The right wall of a tool cabinet also carries its push handle. Measure from the middle of the cabinet's lower front edge: x right, y back, z up. The outer face is at x = 307.5.

Inside, at x = 306.7, it meets the floor's flange (z = 0 to 45) and the worktop's (z = 633 to 647, the top being at 647). The back panel's inner face is at y = 329.2. A slide wall has a front flange at x = 270.2 to 284.2, y = 0.8, z = 412 to 605. Below it, the front opening must also end at x = 270.2.

Two handle brackets sit outside, each on two M6 screws, at y = 83 and 247, z = 585 and 613. A stiffener backs each. Someone may lean 300 N on one bracket, 68 mm out. Two 6 mm rods are pushed in from outside at (y, z) = (36.5, 423) and (302.5, 437).

Small tools must not roll off the worktop. Yearly need: 20,000.

One sheet of 0.8 mm DC01, folded on the brake, can be wall, front post and rim together. It is spot welded to its neighbours and powder coated. Only beside the slide wall, where the rear flange is boxed in and no spot gun reaches, is it plug welded instead, through three 6 mm holes in the back panel.

The front edge turns in by 36 mm, and from z = 46 to 410 it turns back again by 14 mm. That makes a three-sided post beside the opening. Above, the slide wall's flange closes the corner, so the second return stops there. A 14 mm rear flange takes the back panel.

The top runs up to z = 660, 13 mm above the worktop, which keeps tools on it. Hands and forearms rest on this edge, so it is hemmed.

The four screw holes are 6.6 mm, with room for the coat. Leaning puts about 20 Nm on a bracket. The thin wall needs help there, so the holes lie where the stiffeners back it. The rods enter through 8 mm holes, 2 mm larger than the rods.

The part in FreeCAD (millimetres):

```python
"""Cabinet right side."""

import FreeCAD as App
import Part
from FreeCAD import Vector

T = 0.8
B = 2 * T  # outside radius of a bend: the inside radius is one thickness
LAP, HEM = 14, 4.5  # flange for spot welds; hem on the edges that hands meet
SCREW_HOLE = 6.6
CAB_W, CAB_D, CAB_H = 615, 330, 660
BASE_H, BASE_SEAM = 45, 4  # the base shows below the sides
LONG = (514, 302, 70, 44)
SLIDE_T = 13.2
CAB_OPEN = LONG[0] / 2 + SLIDE_T
DOOR_T = 18
DOOR_Z = 437
DOOR_SHUT = 21.5
DOOR_TRAVEL = 281
CARRIER_FOOT = 412
ROD_D = 6
ROLLER_D = 10
ROD_Y, ROD_Z = DOOR_SHUT + (DOOR_T + ROLLER_D) / 2 + 1, DOOR_Z - (DOOR_T + ROLLER_D) / 2  # the front one of the two rods
HANDLE_Z = 641
BRACKET_Y = 83
HANDLE_SCREWS = (-28, -56)


def outline(pieces):
    """Face within single points and three-point arcs, joined in turn by straight lines."""
    edges = []
    for piece, following in zip(pieces, pieces[1:] + pieces[:1]):
        if len(piece) == 3:
            edges.append(Part.Arc(*piece).toShape())
        edges.append(Part.makeLine(piece[-1], following[0]))
    return Part.Face(Part.Wire(edges))


def corner(start, end, centre):
    """Three points of the quarter arc from start to end."""
    direction = start + end - centre * 2
    direction.normalize()
    return (start, centre + direction * start.distanceToPoint(centre), end)


def hem(face, edge, inward):
    """Profile of the upper edge of an upright wall, turned over; the wall itself ends B short of it."""
    bend = edge - 1.5 * T

    def point(depth, z):
        return face + inward * depth + Vector(0, 0, z)

    return outline([
        (point(0, edge - 2 * B),),
        (point(0, bend), point(1.5 * T, edge), point(3 * T, bend)),
        (point(3 * T, edge - HEM),),
        (point(2 * T, edge - HEM),),
        (point(2 * T, bend), point(1.5 * T, edge - T), point(T, bend)),
        (point(T, edge - 2 * B),),
    ])


def cabinet_side():
    x, post, back = CAB_W / 2, CAB_OPEN, CAB_D - T

    z = BASE_SEAM
    front_bend = Vector(x - B, B, z)
    back_bend = Vector(x - B, back - B, z)
    side = outline([
        (Vector(post + B, 0, z),),
        corner(Vector(x - B, 0, z), Vector(x, B, z), front_bend),
        corner(Vector(x, back - B, z), Vector(x - B, back, z), back_bend),
        (Vector(x - LAP, back, z),),
        (Vector(x - LAP, back - T, z),),
        corner(Vector(x - B, back - T, z), Vector(x - T, back - B, z), back_bend),
        corner(Vector(x - T, B, z), Vector(x - B, T, z), front_bend),
        (Vector(post + B, T, z),),
    ]).extrude(Vector(0, 0, CAB_H - B - BASE_SEAM))
    top_corner = [
        e for e in side.Edges
        if e.CenterOfMass.x < post + B + T and e.CenterOfMass.z > CAB_H - B - T
    ]
    side = side.makeFillet(HEM, top_corner)

    side_hem = hem(Vector(x, HEM, 0), CAB_H, Vector(-1, 0, 0)).extrude(Vector(0, CAB_D - 2 * HEM, 0))
    start = post + 2 * B + HEM
    front_hem = hem(Vector(start, 0, 0), CAB_H, Vector(0, 1, 0)).extrude(Vector(x - HEM - start, 0, 0))

    z = BASE_H + 1
    post_bend = Vector(post + B, B, z)
    front_post = outline([
        (Vector(post, LAP, z),),
        corner(Vector(post, B, z), Vector(post + B, 0, z), post_bend),
        (Vector(post + LAP, 0, z),),
        (Vector(post + LAP, T, z),),
        corner(Vector(post + B, T, z), Vector(post + T, B, z), post_bend),
        (Vector(post + T, LAP, z),),
    ]).extrude(Vector(0, 0, CARRIER_FOOT - 2 - (BASE_H + 1)))

    return side.multiFuse([side_hem, front_hem, front_post])


def handle_screws():
    return [(y, HANDLE_Z + z) for y in (BRACKET_Y, CAB_D - BRACKET_Y) for z in HANDLE_SCREWS]


screw_holes = [
    Part.makeCylinder(SCREW_HOLE / 2, CAB_W, Vector(0, y, z), Vector(1, 0, 0))
    for y, z in handle_screws()
]
rod_holes = [
    Part.makeCylinder((ROD_D + 2) / 2, CAB_W, Vector(0, y, z), Vector(1, 0, 0))
    for y, z in [(ROD_Y, ROD_Z), (DOOR_SHUT + DOOR_TRAVEL, DOOR_Z)]
]  # the door's rod and axle go in here

result = cabinet_side().cut(screw_holes + rod_holes).removeSplitter()
Part.show(result)
```
